- Splits the air gap between a transformer's 400 V coil and the 10 kV coil around it, against a 75 kV impulse. Cooling air must rise on both sides.
- Datum: the coils' centre, with z = 0 at their lower ends; they are 385 high. Radii are those of half circles centred on x = ±87.
- Inner coil: outside radius 120. Outer coil: bore radius 145.
- Four lower blocks, 48 wide, stand on the 45° diagonals of the half circles, under the coils. Their curved grooves, mid-radius 132, are 2.6 wide at the floor, on z = 0.
- Four upper blocks, 48 wide, have the same grooves, with floors on z = 385. The blocks must clamp the coils only.
- At the -x end an 80 wide copper bar rises from the inner coil and turns outward over the gap, its underside at z = 420.
- Needed: 900 a year.

The barrier has to stand in a 25 mm gap without closing it. I roll it from polyester film, 2 thick, at mid-radius 132. That leaves 11 of air inside and 12 outside, and 0.3 of play a side in the grooves.

It rests on the lower grooves' floors and ends at 383, 2 short of the upper ones, so the clamping force goes through the coils and not through the film.

Between the lower blocks a skirt hangs 15 below the coils, so a flashover has to go round a longer edge. It is notched 52 wide at each block, which leaves 2 a side.

At the -x end the live bar leaves the inner coil beside the 10 kV casting. A tongue 136 wide stands 25 above the coils there and screens the bar with 28 to spare on each side. Its edges pass between the upper blocks, and its top stays 10 below the bar.

The part in build123d (millimetres):

```python
"""Barrier. It stands in the lower blocks' grooves on z = 0."""

import math
from build123d import *

ARC_X = 87
COIL_H = 385
BARRIER_R = 132
BARRIER_T = 2
BARRIER_SHORT = 2
BARRIER_SKIRT, BARRIER_NOTCH = 15, 52  # it hangs on below the coils, between the blocks
BARRIER_TONGUE_W, BARRIER_TONGUE_H = 136, 25  # and stands up between the LV phase bar and the HV coil
BLOCK_X = 180
BLOCK_DY = BLOCK_X - ARC_X
HANGING = (Align.CENTER, Align.CENTER, Align.MAX)
SIDES = (-1, 1)


def oblong_ring(inner, outer):
    with BuildSketch() as ring:
        SlotCenterToCenter(2 * ARC_X, 2 * outer)
        SlotCenterToCenter(2 * ARC_X, 2 * inner, mode=Mode.SUBTRACT)
    return ring.sketch


DIAGONALS = [Pos(s * BLOCK_X, t * BLOCK_DY) * Rot(0, 0, math.degrees(math.atan2(t, s))) for s in SIDES for t in SIDES]  # a coil's blocks

ring = oblong_ring(BARRIER_R - BARRIER_T / 2, BARRIER_R + BARRIER_T / 2)
with BuildPart() as part:
    extrude(Pos(0, 0, -BARRIER_SKIRT) * ring, amount=BARRIER_SKIRT + COIL_H - BARRIER_SHORT)
    with BuildSketch():
        add(ring)
        with Locations((-ARC_X - BARRIER_R, 0)):
            Rectangle(BARRIER_R, BARRIER_TONGUE_W, mode=Mode.INTERSECT)
    extrude(amount=COIL_H + BARRIER_TONGUE_H)
    with Locations(*DIAGONALS):
        Box(BARRIER_NOTCH, BARRIER_NOTCH, BARRIER_SKIRT, align=HANGING, mode=Mode.SUBTRACT)

result = part.part
```
